One plate, to carry an indoor robot's drives, sensor and power electronics. Datum: robot's centre, plate's underside; x forward, y left, mm.

**Frame:** flanges below. M4 bolts at x 8 and 78, y ±148.5; webs at y ±157 and x 197. Front flange tapped M3 at (188.5, ±62.5) for driver-board pillars.

**Drives, at y ±97:** 16 spigot at x 46, centred by the bracket below; M3 screws 12.5 either side in y. Bracket bolts M3 at x 78, 10 either side. Each wheel pushes up 45 N at y ±144.5; brackets reach y ±117.

**Own threads, M3:** heat sink (32 and 78, ±45.5); bridge boards (10, ±6.5 and ±45.5); converter (110.5 and 170.5, ±40).

**No threads, M3:** sensor, from below (43 and 137, ±51); pillars (76.5, ±62.5 and ±124.5); terminal block (62, -137).

**Leads:** 9 mm grommets (40, ±67).

Nearly everything here is a hole in a set place, so a flat laser-cut sheet does the job. I take 3 mm 5052-H32.

The worst bending is at the bracket's outer edge: 45 N x 31.5 mm = 1.4 N m. Across a strip 86 mm deep and 3 mm thick, that is 11 MPa.

The strip runs the full width between the side webs, with 0.5 mm of play at each end. Ahead of x = 86 only the middle is needed, so the plate narrows to a tongue 136 mm wide that rests on the front flange. Leaving out the two corners saves about 157 g.

Parts with their own threads get 3.4 mm holes. For the sensor, terminal block and rear pillars the plate itself is tapped M3, six turns deep, so no nuts are needed.

The spigot holes are 17 mm. The bracket centres the spigot, and the plate must not compete with it.

The part in build123d (millimetres):

```python
"""Front plate."""

from build123d import *

M3 = 3
M3_CLEAR = 3.4
M4_CLEAR = 4.5
SIDES = (-1, 1)  # right, left, looking forward
DECK_L = 400
DECK_W = 320
RAIL_T = 3
CORNER_R = 3
GAUGE = 11.5  # from a rail's heel to its line of holes
SIDE_LINE, END_LINE = DECK_W / 2 - GAUGE, DECK_L / 2 - GAUGE
PLATE_T, PLATE_GAP = 3, 0.5
PLATE_HALF = DECK_W / 2 - RAIL_T - PLATE_GAP
FRONT_PLATE_X, TONGUE_HALF, FRONT_BOLT_X = (0, 86), 68, (8, 78)
REAR_BOLT_X = (-124, -78)
PLATE_BOLTS = [(x, s * SIDE_LINE) for x in REAR_BOLT_X + FRONT_BOLT_X for s in SIDES]
AXLE_X = 60
DRIVE_Y = 97
MODULE = 0.5
TEETH = 40
WORM_PITCH_D = 8
WORM_X = AXLE_X - (WORM_PITCH_D + MODULE * TEETH) / 2
BRACKET_BOLT_X = 78
BRACKET_BOLT_Y = 10
MOTOR_PCD = 25
SPIGOT_HOLE = 17
GROMMET_AT, GROMMET_HOLE = (40, 67), 9
SENSOR_X = 90
SENSOR_L = 80
SENSOR_SCREWS = [(a * (SENSOR_L / 2 + 7), s * 51) for a in SIDES for s in SIDES]
CONVERTER_X = 146.5
CONVERTER_HOLES = [(x, s * 40) for x in (-36, 24) for s in SIDES]
SINK_X = 55
FIN_PITCH = 6.5
SINK_HOLES = [(a * 23, s * 7 * FIN_PITCH) for a in SIDES for s in SIDES]
BRIDGE_HOLES = [(-17.5, s * 4 * FIN_PITCH) for s in SIDES]
BRIDGE_X = 6
BRIDGE_BOARD_HOLES = [(4, s * 3 * FIN_PITCH) for s in SIDES]
BRIDGE_FEET = [(BRIDGE_X + x, middle + y) for _, middle in BRIDGE_HOLES for x, y in BRIDGE_BOARD_HOLES]
BLOCK_AT = (62, -137)
DRIVER_X = 132.5
DRIVER_Y = 93.5
DRIVER_HOLES = [(a * (END_LINE - DRIVER_X), b * 31) for a in SIDES for b in SIDES]
DRIVER_FEET = [(DRIVER_X + x, s * DRIVER_Y + y) for s in SIDES for x, y in DRIVER_HOLES]
RAIL_FEET = [(x, y) for x, y in DRIVER_FEET if x == END_LINE and abs(y) > TONGUE_HALF]
PLATE_FEET = [p for p in DRIVER_FEET if p not in RAIL_FEET]


def drilled(d, spots, plane=Plane.XY):
    """Circles for through holes."""
    with BuildSketch(plane) as circles:
        with Locations(*spots):
            Circle(d / 2)
    return circles.sketch


THROUGH = dict(amount=DECK_L, both=True, mode=Mode.SUBTRACT)
MOTOR_SCREWS = [(WORM_X, s * DRIVE_Y + b * MOTOR_PCD / 2) for s in SIDES for b in SIDES]
BRACKET_BOLTS = [(BRACKET_BOLT_X, s * DRIVE_Y + b * BRACKET_BOLT_Y) for s in SIDES for b in SIDES]
FRONT_PLATE_TAPS = [p for p in PLATE_FEET if p[0] != END_LINE] + [(SENSOR_X + x, y) for x, y in SENSOR_SCREWS] + [BLOCK_AT]

rear, front = FRONT_PLATE_X
nose = DECK_L / 2 - RAIL_T - PLATE_GAP
half = [(rear, -PLATE_HALF), (front, -PLATE_HALF), (front, -TONGUE_HALF), (nose, -TONGUE_HALF)]
with BuildPart() as part:
    with BuildSketch() as outline:
        Polygon(*half, *[(x, -y) for x, y in reversed(half)], align=None)
        fillet(outline.vertices(), CORNER_R)
    extrude(amount=PLATE_T)
    extrude(drilled(M4_CLEAR, [p for p in PLATE_BOLTS if p[0] in FRONT_BOLT_X]), **THROUGH)
    extrude(drilled(SPIGOT_HOLE, [(WORM_X, s * DRIVE_Y) for s in SIDES]), **THROUGH)
    extrude(drilled(GROMMET_HOLE, [(GROMMET_AT[0], s * GROMMET_AT[1]) for s in SIDES]), **THROUGH)
    extrude(drilled(M3_CLEAR, MOTOR_SCREWS + BRACKET_BOLTS + [p for p in PLATE_FEET if p[0] == END_LINE]), **THROUGH)
    extrude(drilled(M3_CLEAR, [(SINK_X + x, y) for x, y in SINK_HOLES] + BRIDGE_FEET + [(CONVERTER_X + x, y) for x, y in CONVERTER_HOLES]), **THROUGH)
    extrude(drilled(M3, FRONT_PLATE_TAPS), **THROUGH)

result = part.part
```
